A walking robot's battery, 105 x 35 x 23 mm and 220 g, leaves through a hatch in the belly, and this door closes the hatch and holds the battery still while the robot walks. The hatch is 116.8 x 36.5 mm with 1.5 mm corners in a plate 6 mm thick, and flares to 117.8 x 37.5 mm at the plate's underside; from its centre, the battery's centre lies 2.85 mm forward, two M3 inserts lie 2.85 mm forward and 25 mm to each side, and the stop above the battery is 27 mm above the plate's underside. A foam pad of 80 x 25 x 3 mm goes under the battery and should be squeezed by 1 mm, the leads leave the rear end more than 8 mm above the battery's underside, and students open the door before every charge; 50 a year.

Height decides the section. From the plate's underside to the stop there are 27 mm: 23 for the battery and 2 for the squeezed foam, so a 2 mm step on the door fills the rest. The step is 0.3 mm smaller a side than the hatch and centres the door.

The rim is 3 mm thick and reaches 2.5 mm past the hatch all round; the flare takes 0.5 mm of that, so it laps 2 mm under the plate. Two rounded ears carry the M3 holes beyond the hatch.

A lip at each end, 2 mm thick and 25 mm wide, stops the battery with 0.75 mm of play. It rises 8 mm from the step, which is 6 mm up the battery's end, so the rear one stays below the leads. The lips' top edges are chamfered to guide the battery in.

It is printed in PLA, flat on its outer face with the lips up, and needs no supports.

CAD program (FreeCAD, mm):

```python
"""Battery door. Its rim bears under the bottom plate at z = 0; the step enters the hatch, and a lip stops each end of the pack. x points forward, and the hatch's centre lies at x = 17.65."""

import FreeCAD as App
import Part
from FreeCAD import Vector

M3_CLEAR = 3.3
FIT = 0.3  # a side, between the door and the hatch
LEAD_IN = 0.5
BATTERY, BATTERY_X, BATTERY_PLAY = (105, 35, 23), 20.5, 0.75
BATTERY_ENDS = (BATTERY_X - BATTERY[0] / 2, BATTERY_X + BATTERY[0] / 2)
DOOR_T, DOOR_LAP, DOOR_STEP, DOOR_LIP, DOOR_EAR_R, LEAD_ROOM = 3, 2.5, 2, (2, 8), 5, 8
HATCH = (BATTERY[0] + 2 * BATTERY_PLAY + DOOR_LIP[0] + FIT + LEAD_ROOM, BATTERY[1] + 2 * BATTERY_PLAY)
HATCH_X, HATCH_R = BATTERY_ENDS[0] - BATTERY_PLAY - LEAD_ROOM + HATCH[0] / 2, 1.5
DOOR_HOLES = [(BATTERY_X, y) for y in (25, -25)]
FOAM = (80, 25, 3)


def rounded_box(length, width, height, radius, z):
    """A box centred on the hatch, with its upright edges rounded."""
    box = Part.makeBox(length, width, height, Vector(HATCH_X - length / 2, -width / 2, z))
    upright = [e for e in box.Edges if abs(e.Vertexes[0].Z - e.Vertexes[1].Z) > 0.01]
    return box.makeFillet(radius, upright)


def ears():
    """A slot across the door, with a round end about each screw."""
    y = DOOR_HOLES[0][1]
    left, right = BATTERY_X - DOOR_EAR_R, BATTERY_X + DOOR_EAR_R
    a, b = Vector(right, -y, -DOOR_T), Vector(right, y, -DOOR_T)
    c, d = Vector(left, y, -DOOR_T), Vector(left, -y, -DOOR_T)
    outline = Part.Wire([
        Part.LineSegment(a, b).toShape(),
        Part.Arc(b, Vector(BATTERY_X, y + DOOR_EAR_R, -DOOR_T), c).toShape(),
        Part.LineSegment(c, d).toShape(),
        Part.Arc(d, Vector(BATTERY_X, -y - DOOR_EAR_R, -DOOR_T), a).toShape(),
    ])
    return Part.Face(outline).extrude(Vector(0, 0, DOOR_T))


door = rounded_box(HATCH[0] + 2 * DOOR_LAP, HATCH[1] + 2 * DOOR_LAP, DOOR_T, HATCH_R + DOOR_LAP, -DOOR_T)
door = door.fuse(ears()).removeSplitter()
for x, y in DOOR_HOLES:
    door = door.cut(Part.makeCylinder(M3_CLEAR / 2, DOOR_T + 2, Vector(x, y, -DOOR_T - 1)))

step = rounded_box(HATCH[0] - 2 * FIT, HATCH[1] - 2 * FIT, DOOR_STEP, HATCH_R, 0)
door = door.fuse(step).removeSplitter()

lip_offset = (BATTERY[0] + 2 * BATTERY_PLAY + DOOR_LIP[0]) / 2
lips = [
    Part.makeBox(DOOR_LIP[0], FOAM[1], DOOR_LIP[1], Vector(x - DOOR_LIP[0] / 2, -FOAM[1] / 2, DOOR_STEP))
    for x in (BATTERY_X - lip_offset, BATTERY_X + lip_offset)
]
door = door.multiFuse(lips).removeSplitter()

top = DOOR_STEP + DOOR_LIP[1]
lip_edges = [e for e in door.Edges if abs(e.CenterOfMass.z - top) < 0.01 and e.BoundBox.XLength < 0.01]
door = door.makeChamfer(LEAD_IN, lip_edges)

result = door
Part.show(result)
```
